This part makes the sliding connection between a host's power pin and a copper socket already soldered into a board. It is pressed in from below. Depths are measured upwards from the socket's lower end.

- Pin: 2.2 mm h7, round-nosed, entering from below, full diameter up to 7.8 mm.
- Socket: 4 mm outside; bore 3.3 mm to a depth of 4.6 mm, then 3.15 mm to 7.4 mm, then a lip with a 2.7 mm hole.
- A plastic cap closes the space 0.4 mm below the socket and keeps this part in.
- The pin may press sideways, and this must not spoil the connection.
- Withdrawal force: under 10 N.
- Current: 20 A for 180 s.
- Quantity: 100,000 a year.

It needs spring and conduction in one piece, so I turn it from hard-drawn phosphor bronze, slit it and silver it.

A 0.4 mm flange sets the depth, and a 3.34 mm head presses into the 3.3 mm bore. The head is solid round its 2.3 mm entry, so it centres the pin within 0.05 mm and takes the side load before the springs do.

Two crossed slits make four fingers 5.4 mm long. They taper outside from 3.1 to 2.95 mm. Their 2.1 mm land opens by 0.05 mm a finger, with a root stress of about 3 × 110,000 × 0.05 × 0.35 / 5.15² = 218 MPa. The socket stops a tip at 0.1 mm, before yield near 550 MPa.

At about 1.5 N a finger and a friction of 0.5, withdrawal takes 3 N.

CAD program (CadQuery, mm):

```python
"""Contact. Pressed into the soldered socket up to its flange, at z = 0. Its solid head centres the pin before four tapered fingers grip it."""

import cadquery as cq

SHANK_D = 4
SEAT_D = 3.3
PIN_D, PIN_GRIP, ENTRY_D, LEAD_IN, LAND_L = 2.2, 0.1, 2.3, 0.3, 0.5
FLANGE_T, HEAD_L, HEAD_GRIP, RELIEF_D, RELIEF_W = 0.4, 1.8, 0.04, 3.2, 0.5
ROOT_D, TIP_D, FINGER_L, SLITS, SLIT_W = 3.1, 2.95, 5.4, 2, 0.4
LAND_D, HEAD_D = PIN_D - PIN_GRIP, SEAT_D + HEAD_GRIP

tip, head = HEAD_L + FINGER_L, HEAD_D / 2
contact = (
    cq.Workplane("XZ")
    .polyline([
        (ENTRY_D / 2 + LEAD_IN, -FLANGE_T), (SHANK_D / 2, -FLANGE_T), (SHANK_D / 2, 0), (RELIEF_D / 2, 0), (RELIEF_D / 2, RELIEF_W),
        (head, RELIEF_W), (head, HEAD_L - LEAD_IN), (ROOT_D / 2, HEAD_L), (TIP_D / 2, tip), (LAND_D / 2, tip), (LAND_D / 2, tip - LAND_L),
        (ENTRY_D / 2, tip - LAND_L - 0.07), (ENTRY_D / 2, LEAD_IN - FLANGE_T),
    ])
    .close()
    .revolve(360, (0, 0, 0), (0, 1, 0))
)

slit = cq.Workplane("XY", origin=(0, 0, HEAD_L)).box(SLIT_W, SHANK_D, FINGER_L, centered=(True, True, False))
for k in range(SLITS):
    contact = contact.cut(slit.rotate((0, 0, 0), (0, 0, 1), k * 180 / SLITS))

result = contact
```
